Air cylinder of a press clutch, turning with the crankshaft at 160 rpm. z runs rearward from the front of the shaft's 75 mm seat.
1. Piston: ring, 349.6 mm outside, front face at z 37; 6 bar pushes it back with 45.6 kN.
2. Hub: face at z 35, with a spigot 89.98 mm across and 4 long, and six M10 threads on a 57 mm radius. It alone is fixed to the shaft.
3. Air leaves the shaft by a 9 mm hole at z 14.
4. Three quick exhaust valves sit on the front, inlets on a 90 mm radius; each has its outlet 22 mm beside the inlet and two screws 52 apart.
5. Brake ring: internal thread M380 x 2, screwed over this part, set in steps under 0.2 mm and locked by three 7 mm dog points.
6. Seals: O-rings of 3 mm cord on shaft and hub face, 5.7 mm on the piston.
7. 60 a year.

The part is a shallow dish with a thick middle. Cast in GJS-600 it comes near its shape, and the iron is strong enough for thread and pressure. It is then turned, milled, drilled and balanced.

The cylinder is bored to 350 mm, with its floor at z 35. A 90 mm register takes the hub's spigot, while the bore clears the shaft by 0.3 mm: only the hub centres it. The six screws share the air's force, about 8 kN each.

Air enters a groove between two O-rings on the shaft, runs out through three radial drillings, plugged at the rim, and reaches each valve. From there a 12 mm port opens into the cylinder, so the air has a short way out. The front nave, 215 mm across, gives depth for these drillings; outside it the floor is 13 mm thick.

Twelve flutes across the M380 x 2 thread take the dog points: 2/12 = 0.17 mm a step.

The part in CadQuery (millimetres):

```python
"""Clutch housing. The ring cylinder. The air comes out of the shaft into a groove between two seals, and goes on through the quick exhaust valves."""

import math
import cadquery as cq

SIDES = (-1, 1)  # for the two screws of each valve
RUN = 0.1
CLUTCH_SEAT = 75
AIR_Z = 14
CYLINDER_D = 350
NAVE_D = 215
NAVE_L = 22
CYLINDER_FLOOR = 35
BARREL_D = 380
BARREL_END = 54
FLUTES = 12
FLUTE_R = 185.5
DOG = (7, 5)
HUB_SCREW_R = 57
HUB_SCREW_SEAT = 11
AIR_R = 90
AIR_BORE = 9
HUB_SPIGOT, HOUSING_PLAY = (90, 4), 0.3  # the hub alone fits the shaft, and its spigot (across, long) centres the housing
EXHAUST_BORE = 12
EXHAUST_PITCH = 22
EXHAUST_FIX = 52
SHAFT_SEAL = (74.5, 3)
FACE_SEAL = (139.5, 3)
SEAL_GROOVES = {3: (4, 2.4), 5.7: (6.3, 4.85)}  # by cord: wide, deep
SHAFT_SEAL_ZS = (AIR_Z - 9, AIR_Z + 9)
FACE_SEAL_R = 71.5


def polar(r, degrees):
    return r * math.cos(math.radians(degrees)), r * math.sin(math.radians(degrees))


def drill(points, d, depth, z=0):
    """Drillings up from the height z."""
    return cq.Workplane("XY", origin=(0, 0, z)).pushPoints(points).circle(d / 2).extrude(depth)


HUB_SCREWS = [polar(HUB_SCREW_R, 30 + 60 * k) for k in range(6)]


def seal_groove(seal, d, z):
    """The floor's radius and both flanks of the groove for an O-ring that seals on the diameter d."""
    wide, deep = SEAL_GROOVES[seal[1]]
    return d / 2 + deep, z - wide / 2, z + wide / 2


HOUSING_GROOVES = [*(seal_groove(SHAFT_SEAL, CLUTCH_SEAT, z) for z in SHAFT_SEAL_ZS), (CLUTCH_SEAT / 2 + 3.5, AIR_Z - 5, AIR_Z + 5)]
REGISTER_FLOOR, HOUSING_R = CYLINDER_FLOOR - HUB_SPIGOT[1] - 0.5, (CLUTCH_SEAT + HOUSING_PLAY) / 2
HOUSING_BORE = [(CYLINDER_D / 2 + 1.2, BARREL_END), (CYLINDER_D / 2, BARREL_END - 3), (CYLINDER_D / 2, CYLINDER_FLOOR), (HUB_SPIGOT[0] / 2 + 0.5, CYLINDER_FLOOR), (HUB_SPIGOT[0] / 2, CYLINDER_FLOOR - 0.5),
                (HUB_SPIGOT[0] / 2, REGISTER_FLOOR), (HOUSING_R + 1, REGISTER_FLOOR), (HOUSING_R, REGISTER_FLOOR - 1), (HOUSING_R, 0.5)]
THIRDS = [polar(1, 180 + 120 * k) for k in range(3)]  # the air's drillings, and the brake ring's screws


def exhaust_points(v):
    """The points beside each valve's inlet on the nave's front, v along the tangent."""
    return [(AIR_R * x + v * y, AIR_R * y - v * x) for x, y in THIRDS]


EXHAUST_HOLES, PORT_MOUTH = [(EXHAUST_PITCH + s * EXHAUST_FIX) / 2 for s in SIDES], (17, 3)  # a port opens into the cylinder so wide and so deep
CYLINDER_PORTS = exhaust_points(EXHAUST_PITCH)
EXHAUST_SCREWS = [point for v in EXHAUST_HOLES for point in exhaust_points(v)]

nave, barrel = NAVE_D / 2, BARREL_D / 2
wide, deep = SEAL_GROOVES[FACE_SEAL[1]]

housing = (
    cq.Workplane("XZ")
    .moveTo(HOUSING_R + 0.5, 0)
    .lineTo(nave - 1, 0)
    .lineTo(nave, 1)
    .lineTo(nave, NAVE_L - 2)
    .tangentArcPoint((2, 2))
    .polyline(
        [(barrel - 1.5, NAVE_L), (barrel, NAVE_L + 1.5), (barrel, BARREL_END - 1.5), (barrel - 1.5, BARREL_END), *HOUSING_BORE],
        includeCurrent=True,
    )
    .close()
    .revolve(360, (0, 0, 0), (0, 1, 0))
)

for r, z0, z1 in HOUSING_GROOVES:
    housing = housing.cut(cq.Workplane("XY", origin=(0, 0, z0)).circle(r).extrude(z1 - z0))
housing = housing.cut(
    cq.Workplane("XY", origin=(0, 0, CYLINDER_FLOOR - deep))
    .circle(FACE_SEAL_R + wide / 2)
    .circle(FACE_SEAL_R - wide / 2)
    .extrude(2 * deep)
)

flute_w = DOG[0] + RUN
housing = housing.cut(
    cq.Workplane("XY", origin=(0, 0, NAVE_L))
    .polarArray(barrel, 0, 360, FLUTES)
    .slot2D(2 * (barrel - FLUTE_R) + flute_w, flute_w)
    .extrude(BARREL_END - NAVE_L)
)

housing = housing.cut(drill(HUB_SCREWS, 11, CYLINDER_FLOOR)).cut(drill(HUB_SCREWS, 17, HUB_SCREW_SEAT))

for x, y in THIRDS:
    inward = cq.Plane(origin=(x * nave, y * nave, AIR_Z), xDir=(0, 0, 1), normal=(-x, -y, 0))
    housing = housing.cut(cq.Workplane(inward).circle(AIR_BORE / 2).extrude(nave - HOUSING_R))
    housing = housing.cut(cq.Workplane(inward).circle(10 / 2).extrude(11))  # M10 x 1 for the plug

housing = (
    housing.cut(drill(exhaust_points(0), AIR_BORE - 0.5, AIR_Z))
    .cut(drill(CYLINDER_PORTS, EXHAUST_BORE, CYLINDER_FLOOR))
    .cut(drill(CYLINDER_PORTS, *PORT_MOUTH, z=CYLINDER_FLOOR - PORT_MOUTH[1]))
    .cut(drill(EXHAUST_SCREWS, 5, 14))
)

result = housing
```
